- Holds a crossed-roller bearing in the end of a cast wrist housing on a paint robot, and carries the seal against overspray.
- Datum: the housing's end face, Ø144. The bearing, 110 x 126 x 8, lies flush with it; the outer ring's face runs from Ø120 to Ø126.
- Eight M3 x 8 screws on Ø136, into threads 6.5 mm deep.
- Seal: 116 x 126 x 4, on a turning Ø116 sleeve.
- The next housing turns past, 8 mm from the end face. Nothing may touch it.
- Grease inside, solvent and paint outside; the edge stays visible.
- 400 a year.

The 8 mm gap rules the part: it must clamp, seal and stay clear. At 7 mm thick it leaves 1 mm to the moving housing, and its Ø144 outside lines up with the end face.

The clamping must go into the bearing, not into the casting. So a narrow land, Ø121 to Ø124, stands 0.15 mm proud of the rim and meets the outer ring first. The screws then draw the rim down and keep the ring pressed.

On the other side a seat of Ø126, 4 mm deep, holds the seal flush. Below it, 3 mm of metal with a 121 mm bore supports the seal and clears the turning sleeve.

The rim meets the housing metal on metal, and solvent could creep in there and down the screw holes. So at assembly the rim takes flange sealant, in a closed ring inside the screws and clear of the bearing.

The screw heads sink into counterbores 4 mm deep, so they too stay below the face. That leaves nearly 3 mm under each head and 5 mm of screw in the thread.

It is turned from 6061 tube, drilled, and anodised black against solvent and scratches.

CAD program (CadQuery, mm):

```python
"""J5 retainer."""

import cadquery as cq

CLEARANCE = 3.4  # ISO 273 for screws
THIN = 8
SEAL_W = 4
J5_BEARING = 110  # bore
RETAINER_T = 7
RETAINER_LAND = 0.15
RETAINER_SCREWS = 8

d = 144
seat = J5_BEARING + 2 * THIN
chamfer = 0.3

# Its land clamps a bearing's outer ring before its rim comes down; it holds the seal.
inner_r, seat_r, outer_r = (J5_BEARING + 11) / 2, seat / 2, d / 2
retainer_profile = [
    (inner_r, 0),
    (seat_r - 1, 0),
    (seat_r - 0.2, RETAINER_LAND),
    (outer_r - chamfer, RETAINER_LAND),
    (outer_r, RETAINER_LAND + chamfer),
    (outer_r, RETAINER_T - chamfer),
    (outer_r - chamfer, RETAINER_T),
    (seat_r + chamfer, RETAINER_T),
    (seat_r, RETAINER_T - chamfer),
    (seat_r, RETAINER_T - SEAL_W),
    (inner_r, RETAINER_T - SEAL_W),
]

ring = (
    cq.Workplane("XZ")
    .polyline(retainer_profile)
    .close()
    .revolve(360, (0, 0, 0), (0, 1, 0))
)

result = (
    ring.faces(">Z")
    .workplane(origin=(0, 0, RETAINER_T))
    .polarArray((seat + 10) / 2, 180 / RETAINER_SCREWS, 360, RETAINER_SCREWS)
    .cboreHole(CLEARANCE, 6, RETAINER_T - 3)
)
```
